- Closes a robot's hull, and carries its electrical units and the sealed housing over them. 60 a year.
- Datum: hull centre; x across, y rearward.
- Hull: 340 × 672 mm; M4 threads at x ±166, y ±60, ±180, ±300.
- Housing foot: 450 × 656 mm; M4 nuts at x ±212, y ±60, ±180, ±290, and at (±184,±319).
- A 250 × 156 mm battery and its 284 × 44 mm strap lift out through the middle.
- Two upright gearmotors of 42 mm diameter, at (-60,-213) and (60,213), stand up through the deck to 59 mm above the hull's top. Motor leads pass down near both ends.
- Units, 1.2 kg together, with centre and M3 spacing: track driver (-75,-135) 104×64; dual drivers (40,-284) and (-40,284) 58×34; converter (100,284) 80×40; contactors (98,125) and (38,125) 36×36; resistor (65,168) 40×0; relay (107,168) 18×0; fuses (137,135) 0×52 and (25,284) 0×32.
- Boards, cooled from below: (-70,135) 140×70; (75,-135) 112×66.

The deck has to join a narrow hull to a wide housing, so one flat plate of 450 × 672 mm does it, standing 55 mm over the hull on each side. It is laser cut from 2.5 mm 6061: every feature is a hole or a window, and nothing needs a fold. The mill then breaks the edges of outline, cable windows and battery opening, where leads could chafe and hands reach in.

The battery's opening is 292 × 172 mm. That leaves 4 mm at each end of the strap and 8 mm along each side of the pack. Wide windows at both ends, 280 × 66 mm, let the two upright gearmotors through, 6 mm clear of the nearest edge, and the motor leads down.

The units are screwed from below through 3.4 mm holes, so their tops stay free for wiring. The boards stand on standoffs pressed into 4.2 mm holes. Under them are openings of 120 × 58 and 92 × 54 mm, which let air reach their undersides and still leave metal round each standoff.

CAD program (build123d, mm):

```python
"""Deck."""

import math
from build123d import *

HULL_X, HULL_Y, WALL = 170, 336, 8  # half width, half length
DECK = 2.5
DECK_SCREWS = (-300, -180, -60, 60, 180, 300)
HOUSING_X = 225
HOUSING_Y = HULL_Y - 8  # half length
HOUSING_SCREWS = [(x, y) for x in (-212, 212) for y in (-290, -180, -60, 60, 180, 290)]  # from below
SILL_SCREWS = [(x, HOUSING_Y - 9) for x in (-184, 184)]
BATTERY_WELL = (146, 86)
ON_DECK = {"Track driver": ((-75, -135), (52, 32)), "Turret driver": ((40, -284), (29, 17)), "Flipper driver": ((-40, 284), (29, 17)),
           "Converter": ((100, 284), (40, 20)), "Contactor": ((98, 125), (18, 18)), "Second contactor": ((38, 125), (18, 18)), "Precharge resistor": ((65, 168), (20, 0)),
           "Precharge relay": ((107, 168), (9, 0)),
           "Fuse holder": ((137, 135), (0, 26)), "Converter fuse": ((25, 284), (0, 16)), "Power board": ((-70, 135), (70, 35)), "Control board": ((75, -135), (56, 33))}
CLEAR = {3: 3.4, 4: 4.5, 5: 5.5, 6: 6.6, 8: 9, 10: 11}  # ISO 273
Z = Vector(0, 0, 1)
CUT = Mode.SUBTRACT


def corners_of(half_x, half_y, centre=(0, 0)):
    return sorted({(centre[0] + i * half_x, centre[1] + j * half_y) for i in (-1, 1) for j in (-1, 1)})


def frame(origin, z_dir, x_dir=None):
    return Plane(origin=origin, x_dir=x_dir, z_dir=z_dir).location


def facing(way, points):
    """Places on a face that looks along way."""
    return [frame(point, way) for point in points]


def above(z, points=((0, 0),)):
    return facing(Z, [(x, y, z) for x, y in points])


def outline(corners, z=0, plane=Plane.XY):
    """A polygon; a third number rounds that corner."""
    ends = []
    for before, (x, y, *r), after in zip(corners[-1:] + corners[:-1], corners, corners[1:] + corners[:1]):
        p = Vector(x, y)
        u, v = (Vector(before[:2]) - p).normalized(), (Vector(after[:2]) - p).normalized()
        half, r = math.radians(u.get_angle(v)) / 2, sum(r)
        ends.append((p + u * r / math.tan(half), p + (u + v).normalized() * (r / math.sin(half) - r), p + v * r / math.tan(half)))
    return closed(ends, plane.offset(z))


def closed(arcs, plane):
    edges = [Edge.make_three_point_arc(*arc) for arc in arcs if (arc[0] - arc[2]).length > 1e-6]
    edges += [Edge.make_line(a[2], b[0]) for a, b in zip(arcs, arcs[1:] + arcs[:1]) if (a[2] - b[0]).length > 1e-6]
    face = Face(Wire(edges))
    return plane.location * (face if face.normal_at().Z > 0 else -face)


def oblong(x0, x1, y0, y1, z=0, r=0, plane=Plane.XY):
    return outline([(x0, y0, r), (x1, y0, r), (x1, y1, r), (x0, y1, r)], z, plane)


def sink(places, section):
    """Cuts a round hole of that section (r, depth) at each place."""
    tool = Solid.revolve(outline([(0, 0), *((r, -depth) for r, depth in section), (0, -section[-1][1])], plane=Plane.XZ), 360, Axis.Z)
    with Locations(*places):
        add(tool, mode=CUT)


def drill(places, d, depth, flat=False):
    sink(places, [(d / 2, 0), (d / 2, depth)])


def deck_screws():
    return [(side * (HULL_X - WALL / 2), y) for side in (-1, 1) for y in DECK_SCREWS]


def sill_screws():
    return [(x, end * y) for x, y in SILL_SCREWS for end in (-1, 1)]


def battery_well():
    x, y = BATTERY_WELL
    return oblong(-x, x, -y, y, r=12)


with BuildPart() as part:
    extrude(oblong(-HOUSING_X, HOUSING_X, -HULL_Y, HULL_Y, r=1), DECK)
    extrude(battery_well(), DECK, mode=CUT)  # the battery lifts out here
    extrude([oblong(-140, 140, end * 186, end * 252, r=12) for end in (-1, 1)], DECK, mode=CUT)
    extrude([oblong(-140, -10, -312, -264, r=12), oblong(90, 140, -312, -264, r=12), oblong(-140, -90, 264, 312, r=12)], DECK, mode=CUT)
    drill(above(DECK, deck_screws() + HOUSING_SCREWS + sill_screws()), CLEAR[4], DECK)
    for name, (centre, half) in ON_DECK.items():
        drill(above(DECK, corners_of(*half, centre)), 4.2 if "board" in name else CLEAR[3], DECK)
        if "board" in name:  # air reaches the boards from below
            extrude(Pos(*centre) * oblong(10 - half[0], half[0] - 10, 6 - half[1], half[1] - 6, r=8), DECK, mode=CUT)

result = part.part
```
